A vacuum capacitor is hung from a flat bracket with a 28 mm centre hole and four M3 screws on a 37 mm square, and this part must offer the threads for those screws and pass 43 A at 13.56 MHz from the bracket to the copper housing below. The housing's top is a 41.6 mm neck, flat to 35.6 mm across; a collar 25.4 mm across sits on the part's upper face inside the bracket's hole, and its 22 mm spigot runs down through the part into the housing. It goes through the furnace at 820 °C with the housing, later works in cabinet air inside a round well 66 mm across, and is needed 2,000 times a year.

All the bracket asks for is a flat face and four threads, so this is a laser-cut plate. Copper would leave the furnace very soft; phosphor bronze stays stronger under the screws. It is silver plated after brazing.

A 1.5 mm plate is too thin for a good M3 thread. Each corner instead has a 4.2 mm hole for a clinch nut, pressed in from below while the plate is still loose and flat. The screws then pull the nuts against the plate, and their 0.9 mm shanks stay below the face that meets the bracket.

The sides are 42.4 mm apart. With straight edges, a 6.3 mm nut would overhang by 0.45 mm, and only 0.6 mm of metal would remain beside its hole. Lobes of 3.4 mm radius round the holes support the whole nut and leave 1.3 mm. That is less than makers of clinch nuts usually ask for, so the pressing is to be tested. Their tips are 29.6 mm from the axis, inside the well.

The 22.2 mm centre hole clears the collar's spigot.

CAD program (FreeCAD, mm):

```python
"""Flange."""

import math

import FreeCAD as App
import Part
from FreeCAD import Vector

FLANGE_W, FLANGE_T, NUT_PITCH, LOBE_R, LOBE_BLEND = 42.4, 1.5, 37, 3.4, 6
FLANGE_HOLE = 22.2
CLINCH_HOLE = 4.2

side = FLANGE_W / 2
nut = NUT_PITCH / 2

# Each blend is tangent to a straight side and to the outside of a lobe
blend_x = side + LOBE_BLEND
blend_angle = math.acos((blend_x - nut) / (LOBE_R + LOBE_BLEND))
blend_y = nut - (LOBE_R + LOBE_BLEND) * math.sin(blend_angle)


def blend_point(angle):
    """Point on the blend, at an angle from its tangent point on the side."""
    return Vector(
        blend_x - LOBE_BLEND * math.cos(angle),
        blend_y + LOBE_BLEND * math.sin(angle),
        0,
    )


def across(p):
    """Mirror a point in the diagonal through the lobe."""
    return Vector(p.y, p.x, 0)


start = blend_point(0)
middle = blend_point(blend_angle / 2)
end = blend_point(blend_angle)
lobe_tip = nut + LOBE_R * math.sqrt(0.5)

# One side and one lobe, repeated around the centre
quarter = [
    Part.LineSegment(Vector(side, -blend_y, 0), start).toShape(),
    Part.Arc(start, middle, end).toShape(),
    Part.Arc(end, Vector(lobe_tip, lobe_tip, 0), across(end)).toShape(),
    Part.Arc(across(end), across(middle), across(start)).toShape(),
]
plan = Part.Wire([
    edge.rotated(Vector(0, 0, 0), Vector(0, 0, 1), angle)
    for angle in (0, 90, 180, 270)
    for edge in quarter
])
flange = Part.Face(plan).extrude(Vector(0, 0, FLANGE_T))

holes = [Part.makeCylinder(FLANGE_HOLE / 2, FLANGE_T + 2, Vector(0, 0, -1))]
for x in (-nut, nut):
    for y in (-nut, nut):
        holes.append(Part.makeCylinder(CLINCH_HOLE / 2, FLANGE_T + 2, Vector(x, y, -1)))

result = flange.cut(holes)
Part.show(result)
```
